- Two of these run side by side, 80 mm apart, as the backbone of a vacuum gripper on a robot arm; 800 are needed a year.
- Datum: the middle of the length. All joints lie on one straight line along one face.
- A centre plate is held at ±20 mm by M5 screws.
- Two end plates, each with a suction cup, are held at ±135 and ±175 mm by M5 screws. Each plate is 60 mm long and centred at ±155 mm.
- Users must be able to shift the end plates for other parts.
- All screws reach 5 mm into the piece.
- Load: 65 N at each cup position, half of one cup's pull. Sag there should stay under 0.5 mm.
- The gripper may be 420 mm long at most. It should be light, as it counts against the payload.
- Indoors, with grinding dust.

Plates that must slide call for a continuous slot, so I use stock 20 x 20 mm aluminium profile with a 6 mm slot on each side. Slot nuts take the M5 screws anywhere along it, and the only work is sawing to length, brushing the ends and anodising.

The length is 370 mm: 310 mm between cups plus one 60 mm plate, so the rail ends flush with the end plates. The last screw is then 10 mm from the end, enough for a 10 mm nut to sit fully in the slot.

Each side is a cantilever of 155 − 20 = 135 mm. The moment is 65 × 135 = 8,800 N mm; with a section modulus of about 730 mm³ the stress is 12 MPa. The sag is 65 × 135³ / (3 × 69,000 × 7,300) = 0.11 mm. One rail weighs about 0.19 kg.

The model, in OpenSCAD:

```openscad
// Rail.

$fn = 96;

RAIL_L = 370;

RAIL_SIDE = [
    [10, -9], [10, -3.1], [8.2, -3.1], [8.2, -5.5], [6.6, -5.5], [3.9, -2.8],
    [3.9, 2.8], [6.6, 5.5], [8.2, 5.5], [8.2, 3.1], [10, 3.1], [10, 9]
];  // 20 x 20 profile, slot 6
RAIL_SECTION = [
    for (t = [[1, 0], [0, 1], [-1, 0], [0, -1]], p = RAIL_SIDE)
        [t[0] * p[0] - t[1] * p[1], t[1] * p[0] + t[0] * p[1]]
];

module rail() {
    linear_extrude(height = RAIL_L, center = true)
        polygon(RAIL_SECTION);
}

rail();
```
